- Job: the middle floor inside the base of a wheeled serving robot. It holds the electrics and the upper ends of both wheel springs.
- Datum: midway between the drive wheels, x left, y rearward.
- Four pairs of pillars, 16 mm hexagon with M8 studs, at (±90, ±70), clamp it from below and above.
- Spring rods hang from M8 screws at (±134, 52). Round each, a spring pushes the deck up with 52 N; when its wheel hits the stop, spring and rod together push with about 175 N.
- M4 fixings: scanner stand (±56, −202 and −158), motor drivers (±152, −166 and −54), rail (172 and −32, 150).
- Cables in 28 mm grommets: (±150, −12), (0, 58), (60, −112), (176, 106).
- A battery lies 6 mm below, over x ±128 and y 91 to 219, and slides out sideways.
- Room: 440 x 540 mm.
- Dry, indoors; the robot should stay light. 120 a year.

The deck is flat and every feature is a hole, so it is laser-cut from 5052-H32 aluminium sheet and needs no tool. Aluminium keeps it to about 2.2 kg.

The stop load sets the thickness. Each spring rod is 48 mm from the nearest pillar, so 175 N gives 8,400 Nmm. Over a strip 50 mm wide and 5 mm thick that is 6 × 8,400 / (50 × 25) = 40 MPa, which is low for this alloy.

The 5 mm also gives seven turns of M4 thread. All ten fixings are therefore tapped into the deck and driven from above. A nut under the rail's inner fixing would take half of the 6 mm over the battery, and in service it could be held only with the battery out.

Pillars and spring rods get 9 mm clearance holes for M8. The outline is 400 x 430 mm with 50 mm corners, which leaves 10 mm of metal outside the outermost grommet.

The part in build123d (millimetres):

```python
"""Second deck."""

from build123d import *

DECK2_T = 5
PILLARS = [(x, y) for x in (-90, 90) for y in (-70, 70)]
ARM_IN = 108
ARM_OUT = 160
ARM_X = (ARM_IN + ARM_OUT) / 2
SPRING_Y = 52
BATTERY = (256, 128, 118)
BATTERY_SOCKET = Vector(BATTERY[0] / 2 + 6, 106, 205)  # on the battery's left end
SCANNER_Y = -180
STAND_SCREWS = [(x, SCANNER_Y + y) for x in (-56, 56) for y in (-22, 22)]
DRIVER_X, DRIVER_Y, DRIVER_PITCH = 152, -110, 112
RAIL_X = 70
RAIL_Y = 150
RAIL_SCREW = 102
DECK2_SCREWS = [*STAND_SCREWS, *[(k * DRIVER_X, DRIVER_Y + j * DRIVER_PITCH / 2) for k in (-1, 1) for j in (-1, 1)], *[(RAIL_X + k * RAIL_SCREW, RAIL_Y) for k in (-1, 1)]]
GROMMET_D, DECK2_GROMMETS = 28, [(150, -12), (-150, -12), (0, 58), (60, -112), (176, BATTERY_SOCKET.Y)]
SIDES = (1, -1)  # left, right
CUT = Mode.SUBTRACT


def round_holes(*groups):
    """Cuts groups of (diameter, centres) from the sketch at hand."""
    for d, centres in groups:
        with Locations(*centres):
            Circle(d / 2, mode=CUT)


with BuildPart() as p:
    with BuildSketch():
        RectangleRounded(400, 430, 50)
        round_holes((9, PILLARS + [(k * ARM_X, SPRING_Y) for k in SIDES]), (4, DECK2_SCREWS), (GROMMET_D, DECK2_GROMMETS))
    extrude(amount=DECK2_T)

result = p.part
```
